This part closes the bottom of a bedside suction unit, between its rubber feet and steel chassis. Coordinates: x from the middle, y from the housing's front at its top edge (its foot reaches forward to y −7.8), z from the floor.

- Housing: stands on it at z 27.5, centred on y 170. There it measures 245.6 × 355.6 outside (R24.8), with an opening of 231.6 × 341.6 (R17.8).
- Chassis: flat, 194 wide, underside at z 15.
- Feet: 12 high, M4 screws at x ±86, y 38 and 320, about 50 N each.
- Fasteners up to Ø8 under the chassis: (±60, 52 and 128), (−82 and −58, 229), (−84 and −48, 174), (−40, 299 and 323), (8.9 and 71.1, 196.9 and 259.1).
- Drain tubes Ø9: (−46, 215), (−27, 168). A stub Ø8 ends at (0, 89).
- Motor air inlet: Ø56 at (40, 228). Ten chassis vents, 24 × 3.5, at y 305, x −14 to 58. Buzzer above (44, 13).
- A rear panel 194 wide, foot at z 15.5, outer face at y 337.5, must draw out rearward.
- Mains equipment above; 2,000 a year.

The feet clamp this part against the chassis, so its 3 mm floor is squeezed there and the steel carries the tanks' weight. Mains parts sit above it, which calls for a flame-retardant plastic: ABS V0, injection moulded in a plain two-plate tool.

An upstanding lip enters the housing with 0.3 mm of play a side and rises to z 35. Outside it, a rim carries the housing's edge. Below the rim, a narrower plinth runs down to z 12.

The 14 fastener places get 9.5 mm holes, so heads and nuts bear on steel and not on plastic that would creep. The drains and the stub get 12 mm.

The motor's inlet is a grille of nine 3.5 mm slots, too narrow for a finger. Matching slots serve the chassis vents, and nine more let the buzzer be heard.

The rear wall is cut away down to the floor, 196 mm wide there and wider above, so the panel slides out with 1 mm a side.

The part in CadQuery (millimetres):

```python
"""Base."""

from math import cos, radians, sin, tan
import cadquery as cq

DRAFT = 0.6  # least draft of every moulded wall
WIDTH, DEPTH, CORNER = 230, 340, 17
MIDDLE = (0, DEPTH / 2)
RIM_Z, SHELL_Z, SEAM_Z = 25, 27.5, 392
SHELL_WALL, FLARE = 3, 4
BASE_Z, FLOOR_Z, BASE_LIP_Z = 12, 15, 35
CHASSIS_W = 194
PANEL_Y = 336
FEET = [(x, y) for y in (38, 320) for x in (-86, 86)]
COOLING_D = 56
FLOOR_VENTS = [(x, 305) for x in range(-14, 63, 8)]
SOUND_SLOTS = [(x, 13) for x in range(20, 69, 6)]  # under the buzzer
VENT_W, FLOOR_VENT_L, PANEL_VENT_L = 3.5, 24, 11
TANK_Y = 89
WELL_SCREWS = [(x, y) for y in (52, 128) for x in (-60, 60)]
SPILL_AT = (-27, 168)
NECK_AT = (-70, 246)
POT_OUTLET = (0, 23)
OVERFLOW_AT = (24, -31)
OVERFLOW_DROP = (NECK_AT[0] + OVERFLOW_AT[0], NECK_AT[1] + OVERFLOW_AT[1])
OVERFLOW_D = 9
BLOWER_AT = (40, 228)
FOOT_R = 44
HOUSING_SCREWS = [(BLOWER_AT[0] + FOOT_R * cos(radians(a)), BLOWER_AT[1] + FOOT_R * sin(radians(a))) for a in range(45, 360, 90)]
PUMP_X = NECK_AT[0]
PUMP_Y = NECK_AT[1] + POT_OUTLET[1]
PUMP_SCREWS = [(PUMP_X + x, PUMP_Y - 40) for x in (-12, 12)]
BRACKET_X = -66
BRACKET_Y = 156
BRACKET_SCREWS = [(BRACKET_X + x, BRACKET_Y + 18) for x in (-18, 18)]
GUARD_X = -27
GUARD_Y = 311
GUARD_SCREWS = [(GUARD_X - 13, GUARD_Y + y) for y in (-12, 12)]


def lean(height, draft=DRAFT):
    """How far a drafted wall moves over that height."""
    return abs(height) * tan(radians(draft))


def inset(size, by):
    """A rounded rectangle (length, width, radius) drawn in by that much all round."""
    return (size[0] - 2 * by, size[1] - 2 * by, size[2] - by)


def plan(z, by=0):
    """The shell's outline at height z, drawn in by that much."""
    return inset((WIDTH, DEPTH, CORNER), by - lean(SEAM_Z - z))


def drafted(size, z0, z1, draft=DRAFT, at=(0, 0)):
    """A block of size (length, width, corner radius) at z0 that narrows by its draft toward z1."""
    outline = cq.Sketch().rect(*size[:2])
    if size[2] > 0:
        outline = outline.vertices().fillet(size[2]).reset()
    plane = cq.Plane(origin=(*at, z0), xDir=(1, 0, 0), normal=(0, 0, 1 if z1 > z0 else -1))
    return cq.Workplane(plane).placeSketch(outline).extrude(abs(z1 - z0), taper=draft)


def tub(size, z0, z1, edge, draft=DRAFT, at=(0, 0)):
    """A drafted block whose edge at z1 is rounded: the outside or the inside of a vessel."""
    return drafted(size, z0, z1, draft, at).faces("<Z" if z1 < z0 else ">Z").edges().fillet(edge)


def panel_way():
    """The service panel is drawn out through this gap in the base's rear wall."""
    return drafted((CHASSIS_W + 2 + 2 * lean(BASE_LIP_Z - FLOOR_Z, 3), 120, 0), BASE_LIP_Z, FLOOR_Z, 3, (0, PANEL_Y + 55))


lip = plan(SHELL_Z, SHELL_WALL + 0.3)
base = (
    drafted(plan(SHELL_Z, -FLARE + 0.3), SHELL_Z, RIM_Z, 3, MIDDLE)
    .union(drafted(lip, SHELL_Z, BASE_LIP_Z, 2, MIDDLE))
    .union(tub(inset(lip, -0.4), RIM_Z, BASE_Z, 3.5, 1, MIDDLE))  # the plinth
    .cut(tub(inset(lip, 2.2), BASE_LIP_Z, FLOOR_Z, 1, at=MIDDLE))
    .cut(panel_way())
)

floor = FLOOR_Z - BASE_Z
base = (
    base.copyWorkplane(cq.Workplane("XY", origin=(0, 0, BASE_Z)))
    .pushPoints(FEET)
    .circle(2.4)
    .cutBlind(floor)
    .pushPoints([OVERFLOW_DROP, SPILL_AT, (0, TANK_Y)])  # the last clears the stub
    .circle(OVERFLOW_D / 2 + 1.5)
    .cutBlind(floor)
    .pushPoints(PUMP_SCREWS + BRACKET_SCREWS + WELL_SCREWS + HOUSING_SCREWS + GUARD_SCREWS)  # these heads and nuts bear on the chassis
    .circle(4.75)
    .cutBlind(floor)
    .pushPoints(SOUND_SLOTS)
    .slot2D(PANEL_VENT_L + 2, VENT_W, 90)
    .cutBlind(floor)
    .pushPoints(FLOOR_VENTS)
    .slot2D(FLOOR_VENT_L, VENT_W, 90)
    .cutBlind(floor)
)
for y in range(-24, 25, 6):  # grille for the blower's cooling air
    base = (
        base.pushPoints([(BLOWER_AT[0], BLOWER_AT[1] + y)])
        .slot2D(2 * ((COOLING_D / 2) ** 2 - y**2) ** 0.5, VENT_W)
        .cutBlind(floor)
    )

result = base
```
